This handle switches a small circuit breaker by finger and must survive 80 N at its grip. It turns 82° in two 4.1 mm bores whose bosses start 6.7 mm each side of the middle plane. The case round it is a drum housing of 7.6 mm outside radius and 6.65 mm inside, with a slot 8.2 mm wide whose ends lie 1.5 mm outside two radii 82° apart and act as stops. Seen from the spring side with the breaker on, a link of 1.2 mm wire hooks in 4.8 mm from the axis, 112° clockwise from the grip. It pushes with 25 N, leaves to the rear, and its leg lies 0.4 to 3.7 mm beyond the middle plane. A return spring's leg, 4.5 mm from that plane, needs a stud 5.3 mm from the axis, 3° anticlockwise from the grip. With the breaker off, a catch swings in from the rear to about 5.5 mm from the axis, 0.4 to 1.4 mm beyond the middle plane, on the side of the link's leg. Auxiliary switches take their drive from both ends of the axis. The case is 18 mm wide; 1,000,000 are made a year.

The 80 N load picks the material. At the grip's tip, 14.6 mm out, it bends the neck where that leaves the slot, 7.6 mm out: 80 × 7 = 560 N·mm on a section 7.8 x 3 mm, or about 50 MPa. Glass-filled, flame-retardant PA6 carries that.

The neck joins a drum of 5.9 mm radius, with a 1.3 mm wall, to a grip 16.6 mm wide that clears the housing by 0.2 mm. The grip is a C in section, hollowed from both sides to a 1.6 mm web, which leaves the neck as the main solid part.

The drum is open to the rear, where the link leaves. Its eye is a boss 3.5 mm long on a 1.4 mm web, which spreads the 25 N along the wire. The spring's stud is 1.1 mm thick and grows from the drum's end.

Both hubs are cored and end in a three-cornered socket 2.5 mm deep for the auxiliaries. The mould parts on the web.

The model, in CadQuery:

```python
"""Handle."""

from math import cos, radians, sin
import cadquery as cq

DRAFT = 0.6
PLAY = 0.1
DRUM_R = 5.9
DRUM_HALF = 3.9
HUB_D = 4
HUB_END = 8.2
RIDGE = [(6.4, 169), (6.4, 175), (5.8, 186)]  # across the drum: radius and angle of its step, its crest's end and its foot
GRIP_ANGLE = 133
GRIP_HALF = 8.3
GRIP_ROOT = 7.8
GRIP_TIP = 14.6
GRIP_FACE = 2.2
NECK = 3
GRIP_WALL, GRIP_LIP, GRIP_MOUTH, GRIP_HOLLOW = 0.85, 1, 1.7, 12.3
WEB = (-1.8, -0.4)
DRUM_WALL = 1.3
DRUM_END = 250
CRANK_R = 4.8
CRANK_ANGLE = 21
CRANK_EYE = 1.4
LINK_D = 1.2
TORSION_WIRE = 0.4
TORSION_R = 2.45
TORSION_Z = 4.5
TORSION_FROM = 189
STUD_D = 1.1
STUD_AT = 4.2


def polar(r, angle, about=(0, 0)):
    return about[0] + r * cos(radians(angle)), about[1] + r * sin(radians(angle))


def turned(point, angle, about=(0, 0)):
    """A point (with its corner radius, if it has one) of a frame that is turned by angle and stands at about."""
    return (*polar(point[1], angle + 90, polar(point[0], angle, about)), *point[2:])


def outline(*points):
    """A sketch from corners (x, y) or (x, y, radius)."""
    corners = [p[:2] for p in points]
    sketch = cq.Sketch().polygon(corners + corners[:1])
    for p in (p for p in points if len(p) > 2):
        sketch = sketch.reset().vertices(cq.selectors.NearestToPointSelector((*p[:2], 0))).fillet(p[2])
    return sketch.reset()


def disc(r, at=(0, 0)):
    return cq.Sketch().push([at]).circle(r).reset()


def drafted(profile, z0, z1, draft=DRAFT):
    """Extrudes a profile from z0, narrowing towards z1."""
    return cq.Workplane("XY", origin=(0, 0, z0)).placeSketch(profile).extrude(z1 - z0, taper=draft)


def straight(profile, z0, z1):
    return drafted(profile, z0, z1, 0)


CRANK = polar(CRANK_R, CRANK_ANGLE)
STUD_OFF = TORSION_R + (TORSION_WIRE + STUD_D) / 2

part, lip, inside = sum(WEB) / 2, GRIP_ROOT + GRIP_LIP, GRIP_FACE - GRIP_WALL


def grip(*points):
    return outline(*[turned(p, GRIP_ANGLE) for p in points])


sector = outline((0, 0), polar(9, 40), polar(12, 100), polar(12, 190), polar(9, DRUM_END))
ridge = outline((0, 0), *[polar(*corner) for corner in RIDGE])
neck = grip((DRUM_R - 0.5, -NECK / 2), (lip + 0.3, -NECK / 2), (lip + 0.3, NECK / 2), (DRUM_R - 0.5, NECK / 2))


def drum(z0, z1):
    return (
        drafted(disc(DRUM_R), z0, z1)
        .intersect(drafted(sector, z0, z1))
        .union(drafted(ridge, z0, z1))
        .cut(drafted(disc(DRUM_R - DRUM_WALL), z0, z1, -DRAFT))
        .union(drafted(neck, z0, z1))
    )


# The grip is a C: flat in front, arched behind, with two lips that turn in beside the drum housing
bar = grip((GRIP_ROOT, GRIP_FACE, 0.6), (GRIP_TIP, GRIP_FACE - 0.1, 1.1), (GRIP_TIP - 1.2, -1.9, 3), (lip + 0.7, -2.6, 4), (GRIP_ROOT, -1.9, 0.5))
mouth = [(GRIP_ROOT - 0.5, inside + 0.3), (GRIP_ROOT + 0.3, GRIP_MOUTH / 2, 0.5), (lip, GRIP_MOUTH / 2, 0.2)]
hollow = grip(*mouth, (lip, inside, 0.25), (GRIP_HOLLOW, inside - 0.1, 0.6), (GRIP_HOLLOW, -1, 0.6), (lip, -1.6, 0.3),
              *[(u, -v, *r) for u, v, *r in mouth[::-1]])
socket = outline(*[(*polar(2.2, 30 + 120 * k), 0.6) for k in range(3)])

# The web is cut away where the catch swings back
web = outline(polar(9, 5), polar(12, 100), polar(12, 190), polar(9, DRUM_END), polar(3.3, DRUM_END), polar(3.3, 320))
handle = straight(disc(DRUM_R - 0.2), *WEB).intersect(straight(web, *WEB))

for s, end in ((-1, "<Z"), (1, ">Z")):
    handle = (
        handle
        .union(drafted(bar, part, s * GRIP_HALF).faces(end).edges().fillet(0.35))
        .cut(drafted(hollow, s * GRIP_HALF, s * 0.8 + part))
        .union(drum(part, s * DRUM_HALF))
        .union(drafted(disc(HUB_D / 2 + 0.05), part, s * HUB_END))
        .cut(drafted(disc(0.9), s * HUB_END, part + s * 0.6))
        .cut(straight(socket, s * HUB_END, s * (HUB_END - 2.5)))  # socket for an auxiliary
    )

# crank eye and spring stud
handle = (
    handle
    .union(straight(disc(CRANK_EYE, CRANK), WEB[1], -DRUM_HALF))
    .cut(straight(disc((LINK_D + PLAY) / 2, CRANK), WEB[1], -DRUM_HALF))
    .union(straight(disc(STUD_D / 2, turned((STUD_OFF, -STUD_AT), TORSION_FROM)), DRUM_HALF, TORSION_Z + 0.6))
)

result = handle
```
